A patient lift stands on two large braked castors, and this piece holds each castor's stem in the base. Datum: the point where the brake shaft crosses the stem's axis; z up, x away from the lift's middle.

- Stem: 31.8 mm diameter, shoulder at z −40, top at z +26. It has M8 threads along x and y at z −31.
- Two M8 screws secure it, one from +x and one from the caregiver's side. The left castor's holder is turned 180 degrees about z.
- An 11 mm hexagon shaft comes in from −x and ends inside the stem.
- The base's plate has a 38.3 mm hole between z −17 and −14. A 28 mm tube round the shaft ends in a 38 mm saddle.
- A cap plugs 8 mm into the open top, above the stem.
- Load: 500 N upward, 49 mm off the axis.
- 800 a year.

The stem and the hole in the base's plate nearly choose the section: 38 mm tube with a 3 mm wall has a 32 mm bore. Cold-drawn mild steel tube therefore needs only sawing and drilling, and it welds easily to the plate and the brake tube. Ordinary welded tube won't do: the stem has only 0.2 mm of play in the bore, and the seam inside would stop it. The heat of welding can also draw the bore in by about as much, so a stem must be tried in it afterwards, and the bore reamed to 32 mm where it sticks.

The load bends it with 500 N × 49 mm = 24.5 N m. That stays under 20 MPa even through the screw holes, so strength asks for nothing more.

The length is 75 mm, from the castor's shoulder at z −40 to z +35. That leaves 9 mm above the stem for the cap's 8 mm plug.

A 15 mm hole through the −x wall only lets the hexagon pass, which is 12.7 mm over its corners. For the stem screws I drill three 9 mm holes, at +x, +y and −y. Two are used on each side of the lift; the third makes one piece serve right and left.

The model, in build123d:

```python
"""Castor socket. Tube for the castor's stem, about the brake shaft; the shaft comes in from -x."""

import math
from build123d import *

def polar(start, length, angle):
    """The point that lies length from start, angle degrees above the first axis."""
    return (start[0] + length * math.cos(math.radians(angle)), start[1] + length * math.sin(math.radians(angle)))


CLEAR = {4: 4.5, 5: 5.5, 6: 6.6, 8: 9}  # clearance holes
BRAKE_Z = 194
SOCKET_D, STEM_D, SOCKET_FOOT, SOCKET_TOP, STEM_SCREW_Z = 38, 32, 154, 229, 163  # 32 mm stem of a central-locking castor


def round_tube(diameter, wall, start, end):
    with BuildPart() as tube:
        with BuildSketch(Plane.XY.offset(start)):
            Circle(diameter / 2)
            Circle(diameter / 2 - wall, mode=Mode.SUBTRACT)
        extrude(amount=end - start)
    return tube.part


def drill(diameter, at, along, length=60):
    """What a drill takes away, both ways from a point."""
    return Solid.make_cylinder(diameter / 2, length, Plane(Vector(at) - Vector(along).normalized() * (length / 2), z_dir=along))


with BuildPart() as socket:
    add(round_tube(SOCKET_D, (SOCKET_D - STEM_D) / 2, SOCKET_FOOT - BRAKE_Z, SOCKET_TOP - BRAKE_Z))
    add(drill(15, (-SOCKET_D / 2, 0, 0), (1, 0, 0), 16), mode=Mode.SUBTRACT)
    for angle in (0, 90, 270):
        way = Vector(*polar((0, 0), 1, angle))
        add(drill(CLEAR[8], way * (SOCKET_D / 2) + Vector(0, 0, STEM_SCREW_Z - BRAKE_Z), way, 16), mode=Mode.SUBTRACT)

result = socket.part
```
